This part joins a humanoid's torso frame to its waist drive. Datum: the drive's axis, heights up from its output face, x fore and aft.

Requirements:
- Grip half of the drive's Ø104 case. It has that diameter from height 23.5 up; below, it is 0.4 mm thinner, which keeps the clamp off the output bearing. A separate clamp band closes the other half at x = 0, with four M4 screws along x at y = ±58, heights 16.5 and 29.5.
- Carry two 3 mm frame plates with inner faces at x = ±50. Each has M4 clearance holes at y = ±72, height 18, and y = ±84, height 28.
- On the side away from the band there is room to x = 64 between y = ±55; elsewhere stay between the plates.
- Transmit 220 N m about the axis, and carry 60 kg of torso, arms and load, leaning.
- Keep it light. 150 a year.

Both plates and the clamp have to stay square to one bore, so saddle and wings are a single piece, milled from 7075 plate and anodised. It is 26 mm thick, from height 10 to 36, which holds both rows of clamp screws and both heights of frame screws.

The saddle is 7 mm thick behind the drive and stops 0.5 mm short of the split, so the band can close and pinch. A wing on each side reaches from plate to plate. The plates stand 100 mm apart, so 220 N m pushes each sideways with 2.2 kN, or 550 N on each of its four M4 screws.

The middle of each wing does little, and a window of 64 × 14 mm takes it out. That leaves blocks 18 mm deep at the ends for the threads.

The model, in build123d:

```python
"""Waist mount: the saddle behind the drive, and a wing to each side for the frame plates.

In the waist drive's frame: z = 0 is the output face and z runs down, so heights above that face are negative here; x runs aft.
"""

import math
from dataclasses import dataclass, replace
from build123d import *

X, Y, Z = Vector(1, 0, 0), Vector(0, 1, 0), Vector(0, 0, 1)
PITCH = {2: 0.4, 2.5: 0.45, 3: 0.5, 4: 0.7, 5: 0.8, 6: 1.0}


@dataclass(frozen=True)
class Screws:
    """A set of like screws: the heads bear on the points and look along way; the thread starts grip under them."""
    d: float
    length: float
    grip: float
    way: Vector
    points: list
    kind: str = "ISO4762"


def polar(radius, angle):
    return radius * math.cos(math.radians(angle)), radius * math.sin(math.radians(angle))


def facing(origin, z_dir, x_dir=None):
    return Location(Plane(origin=origin, x_dir=x_dir, z_dir=z_dir))


HIP_Y = 87.5
HIP_DROP = 174
LEG_PLANE = 115
SHOULDER_Y, SHOULDER_Z, SHOULDER_TILT = 155, 430, 25
ROLL_OUT, ROLL_DROP, YAW_DROP = 56.5, 16.5, 134
ELBOW_FORWARD, ELBOW_DROP = 18.5, 210
SPLIT = 0.5


@dataclass(frozen=True)
class Core:
    """Axial stack and rotor shaft, shared by the drives of one length."""
    name: str
    nose: float  # output face above the housing
    pilot: float  # how deep the carrier sits in its link
    race_top: float
    race_bottom: float
    gear_bottom: float
    plate_bottom: float
    floor: float
    back: float
    end: float
    cap_floor: float
    pitch: float  # of the retainer's thread
    bearing: tuple  # name, bore, inner ring, outside, width
    spacer: float  # between the rotor's two bearings
    magnets: float  # thickness of the rotor's magnets and yoke
    tube: tuple  # outside, bore
    faces: tuple  # tooth widths of the input and the output stage
    key: tuple  # cross pins through housing and ring gear: diameter, length, height, count
    screw: float  # of cap and board
    screw_angles: tuple  # of the board's screws
    notch: float  # width of the cable notch
    cap_step: float  # round the cap's end, for the heads of its screws
    terminal: tuple  # of the stator: diameter, pitch
    disc: tuple  # nonius disc of the output encoder: outside, pole pairs, radius of its sensor
    ring: tuple  # magnet ring of the rotor encoder: bore, outside; its sensor lies under the outer edge
    bush: float  # hole in the board for the cable bush
    plug_hole: float  # in the link, wide enough for the plug of the drive's lead


@dataclass(frozen=True)
class Drive:
    name: str
    size: str  # drives of one size share motor, bearing plate, collar and board
    core: Core
    d: float
    race: tuple  # crossed roller bearing: bore, outside
    seal: tuple
    stages: tuple  # input and output: module, teeth of the sun, teeth of the ring
    stator: tuple  # outside, bore
    bolts: tuple  # output face: thread, pitch circle, count, depth
    dowel: float
    cap_screws: int
    motor: tuple  # peak N m, and the phase current's amplitude that gives it, A
    hollow: tuple  # in the carrier's face: diameter, depth
    planet_pin: tuple  # diameter, and depth in the carrier
    grams: tuple  # stator, output bearing
    rating: float  # static, of the output bearing, kN
    front: str  # drives of one front share output bearing and retainer
    nut: float  # thread of the lock nut on the carrier; the bearing passes over it to its seat

    @property
    def gear_seat(self):
        return self.stator[0] + (1 if self.size == "Small" else 2)

    @property
    def ratio(self):
        return round(math.prod(1 + ring / sun for _, sun, ring in self.stages), 2)

    @property
    def pitch_circles(self):
        return [(module * sun, module * ring) for module, sun, ring in self.stages]

    @property
    def pilot_d(self):
        return self.nut - 1


LEG_CORE = Core(
    "Leg", 3, 2, -8, -16, -30, -31.5, -58, -61, -74.5, 1, 1, ("6803", 17, 19.9, 26, 5), spacer=7, magnets=3.8, tube=(14, 13), faces=(3.1, 7.5), key=(5, 6, -23, 6),
    screw=2.5, screw_angles=(22, 158, 230, 310), notch=17, cap_step=3, terminal=(3, 21.7), disc=(30, 32, 11.25), ring=(34, 41), bush=16, plug_hole=20,
)
HIP = Drive("Hip", "Large", LEG_CORE, 104, (80, 96), (84, 92), ((0.5, 42, 178), (1, 40, 84)), (94, 76), (5, 60, 8, 11), 6, 4, (14.7, 111), (48, 14), (10, 12), (360, 125), 11, "Large", 75)
COUPLER_FACE = -81
YAW_FACE, ROLL_FACE, PITCH_FACE = 90, -32, 19  # output faces, from the crossing of yaw and roll axes
HIP_BAND = dict(drive=HIP, wall=5.5, reach=63, lug=10, front=-10, rear=-36, screw=4, spread=58)
KNEE_FACE = PITCH_FACE - COUPLER_FACE - LEG_PLANE
ANKLE_DRIVE, ANKLE_FACE = (-8, -110), 15
FRAME_HALF, FRAME_SHEET = 50, 3
FRAME_OUT = FRAME_HALF + FRAME_SHEET
SHOULDER_FACE, ARM_ROLL_FACE, ARM_YAW_FACE, ELBOW_FACE = -12.5, 16, -2, 25
SKETCH_PLANES = {"x": (Plane.YZ, X), "y": (Plane.XZ, Y), "z": (Plane.XY, Z)}
FAR = 900


def outline(*corners):
    """A polygon; a third number rounds that corner."""
    with BuildSketch() as sketch:
        with BuildLine():
            Polyline(*[c[:2] for c in corners], close=True)
        make_face()
        for u, v, radius in (c for c in corners if len(c) > 2):
            fillet(sketch.vertices().sort_by_distance((u, v, 0))[0], radius)
    return sketch.sketch


def box(u0, u1, v0, v1, radius=0):
    return outline(*[(*c, radius) if radius else c for c in ((u0, v0), (u1, v0), (u1, v1), (u0, v1))])


def discs(d, *centres):
    with BuildSketch() as sketch:
        with Locations(*(centres or [(0, 0)])):
            Circle(d / 2)
    return sketch.sketch


def pad(sketch, axis, start=-FAR, end=FAR, mode=Mode.ADD):
    """Extrudes a sketch along an axis. Its coordinates are the other two: y, z or x, z or x, y."""
    plane, way = SKETCH_PLANES[axis]
    return extrude(Pos(way * min(start, end)) * (plane * sketch), abs(end - start), dir=way, mode=mode)


def cut(sketch, axis, start=-FAR, end=FAR):
    pad(sketch, axis, start, end, Mode.SUBTRACT)


def turn(profile, places=(Location(),), mode=Mode.ADD):
    """Revolves a profile of (diameter, z) about the Z axis of each place; a third number rounds that corner."""
    solid = revolve(Plane.XZ * outline(*[(d / 2, *more) for d, *more in profile]), Axis.Z, mode=Mode.PRIVATE)
    add([place * solid for place in places], mode=mode)


def sleeve(bore, outside, z0, z1, edge=0.0):
    """The profile of a ring or pin, its outer edges chamfered."""
    rim = [(outside - 2 * edge, z0), (outside, z0 + edge), (outside, z1 - edge), (outside - 2 * edge, z1)] if edge else [(outside, z0), (outside, z1)]
    return [(bore, z0), *rim, (bore, z1)]


def drill_point(d, z):
    return [(d, z), (0, z - d / 2 / math.tan(math.radians(59)))]


def seats(screws):
    return [facing(p, screws.way) for p in screws.points]


def tap(screws, through=0.0):
    """Tapped holes: blind, or through so much metal. Thread-forming screws get a pilot hole."""
    d, top = screws.d, -screws.grip
    if screws.kind == "TAPPING":
        profile = sleeve(0, 2.3, -screws.length - 1, top)
    elif through:
        profile = sleeve(0, d, top - through, top + SPLIT)
    else:
        core, end = d - PITCH[d], -screws.length - 2 * PITCH[d]
        profile = [(0, top), (d, top), (d, end), (core, end), *drill_point(core, end - 2 * PITCH[d])]
    turn(profile, seats(screws), Mode.SUBTRACT)


def moved(screws, place):
    return replace(screws, way=direction(place, screws.way), points=[point(place, p) for p in screws.points])


def point(place, p):
    return (place * Pos(Vector(p))).position


def direction(place, way):
    return point(place, way) - place.position


def band_screws(drive, lug, front, rear, screw, spread, **_):
    return Screws(screw, 16, lug - 2, -X, [(2.5 - lug, y, z) for y in (-spread, spread) for z in (front - 6.5, rear + 6.5)])


HOUSINGS = {  # in the frame of the link that holds it: output face, axis, toward the cable notch
    "waist": ((0, 0, 0), -Z, -X),
    "hip yaw": ((0, HIP_Y, YAW_FACE - HIP_DROP), -Z, -Y),
    "hip roll": ((ROLL_FACE, 0, 0), X, Z),
    "hip pitch": ((0, PITCH_FACE, 0), Y, -X),
    "knee": ((0, KNEE_FACE, 0), Y, X),
    "ankle": ((ANKLE_DRIVE[0], ANKLE_FACE, ANKLE_DRIVE[1]), Y, Z),
    "shoulder pitch": (Vector(0, SHOULDER_Y, SHOULDER_Z) + Vector(0, *polar(SHOULDER_FACE, SHOULDER_TILT)), Vector(0, *polar(1, SHOULDER_TILT)), Vector(0, *polar(1, SHOULDER_TILT - 90))),
    "shoulder roll": ((ARM_ROLL_FACE, ROLL_OUT, -ROLL_DROP), X, -Y),
    "shoulder yaw": ((0, 0, ARM_YAW_FACE - YAW_DROP), -Z, X),
    "elbow": ((ELBOW_FORWARD, ELBOW_FACE, -ELBOW_DROP), Y, Z),
}


def frame_screws(*points):
    """Screws through the front plate; those of the back plate lie opposite."""
    front = Screws(4, 10, FRAME_SHEET, X, [(FRAME_OUT, y, z) for y, z in points])
    return front, replace(front, way=-X, points=[(-FRAME_OUT, y, z) for y, z in points])


WAIST_FRAME_SCREWS = frame_screws(*[(s * y, z) for s in (1, -1) for y, z in ((72, 18), (84, 28))])

reach = HIP_BAND["reach"] + 1.5
with BuildPart() as part:
    half = [(SPLIT, reach + 3, 4.2), (-FRAME_HALF, reach + 3), (-FRAME_HALF, 92, 3), (FRAME_HALF, 92, 3), (FRAME_HALF, 40, 10), (59, 20, 30)]
    pad(outline(*half, *[(x, -y, *r) for x, y, *r in reversed(half)]), "z", HIP_BAND["rear"], HIP_BAND["front"])
    cut(discs(HIP.d), "z")
    for s in (1, -1):
        cut(box(-32, 32, s * 73, s * 87, 6), "z")
    tap(band_screws(**HIP_BAND))
    for screws in WAIST_FRAME_SCREWS:
        tap(moved(screws, facing(*HOUSINGS["waist"]).inverse()))

result = part.part
```
